Between the folding joint and the motor of a drone's arm there is a plain span to bridge. All distances are from the joint's face, outward.

- Inner end: a bonded 30.1 mm seat from 4 to 80 mm, with a vertical M4 screw from each side at 69 mm.
- Outer end: the motor mount's 30.1 mm clamp, 36 mm deep, with its stop at 328 mm. An M4 bolt crosses the axis at 304.8 mm, its top leaning 4° toward the joint.
- Inside: a coil of cables, 22 mm across, must slide freely. The seat's own cable bore is 27 mm.
- Load: 98 N of lift at the rotor, 382 mm out, with constant vibration.
- Spray and rinsing.
- Yearly need: 3,000.

Lift bends the span, and a thin round tube resists that with little mass. I take drawn 7075-T6 tube, 30 x 1.5 mm, saw it to 324 mm and anodise it.

The wall follows from both ends. It brings the bore to 27 mm, flush with the seat's cable bore, so no edge catches the coil. It is also strong enough. The weakest section is at the inner screws, where 98 N x 313 mm gives 31 N m. With the holes taken out, 741 mm³ remains, so the stress is 41 MPa, far below the alloy's yield of about 500 MPa. Vibration asks more: the edges of the holes see about three times that stress, 124 MPa, so a swing between no lift and full lift is ±62 MPa. The alloy bears about ±160 MPa for 500 million cycles. Less a third for the anodising and a tenth for the steady pull, about ±95 MPa remains, which is enough. At full lift the rotor rises by less than 2 mm from the tube's bending.

Two 4.2 mm cross holes locate it, 65 and 300.8 mm from the inner end. The outer one is drilled 4° off square to suit the leaning bolt. A jig holds both in line, because they set the motor upright.

CAD program (build123d, mm):

```python
"""Outer tube. z runs outward from its inner end, which lies 4 mm from the joint's face; x points down."""

import math
from build123d import *

def sin(degrees):
    return math.sin(math.radians(degrees))


def cos(degrees):
    return math.cos(math.radians(degrees))


ROTOR_R = 702
JOINT_R = 320
POD_TILT = 4
TUBE_D, TUBE_WALL = 30, 1.5
CROSS_HOLE = {3: 3.2, 4: 4.2}  # bolts that locate a tube
FERRULE_FLOOR = 4
OUTER_L = 80
RING_L = 22
TONGUE_BOLT = OUTER_L - RING_L / 2
CLAMP_STOP = 54
CLAMP_BOLT = 77
THROUGH = 200


def cross_hole(d, at, along):
    with Locations(Plane(at, z_dir=along)):
        Cylinder(d / 2, THROUGH, mode=Mode.SUBTRACT)


def tube(d, thickness, length):
    with BuildSketch() as section:
        Circle(d / 2)
        Circle(d / 2 - thickness, mode=Mode.SUBTRACT)
    extrude(section.sketch, length)


OUTER_FROM = JOINT_R + FERRULE_FLOOR
OUTER_TUBE_L = ROTOR_R - CLAMP_STOP - OUTER_FROM
OUTER_HOLES = [((0, 0, TONGUE_BOLT - FERRULE_FLOOR), (1, 0, 0)), ((0, 0, ROTOR_R - CLAMP_BOLT / cos(POD_TILT) - OUTER_FROM), (cos(POD_TILT), 0, sin(POD_TILT)))]

with BuildPart() as part:
    tube(TUBE_D, TUBE_WALL, OUTER_TUBE_L)
    for at, along in OUTER_HOLES:
        cross_hole(CROSS_HOLE[4], at, along)

result = part.part
```
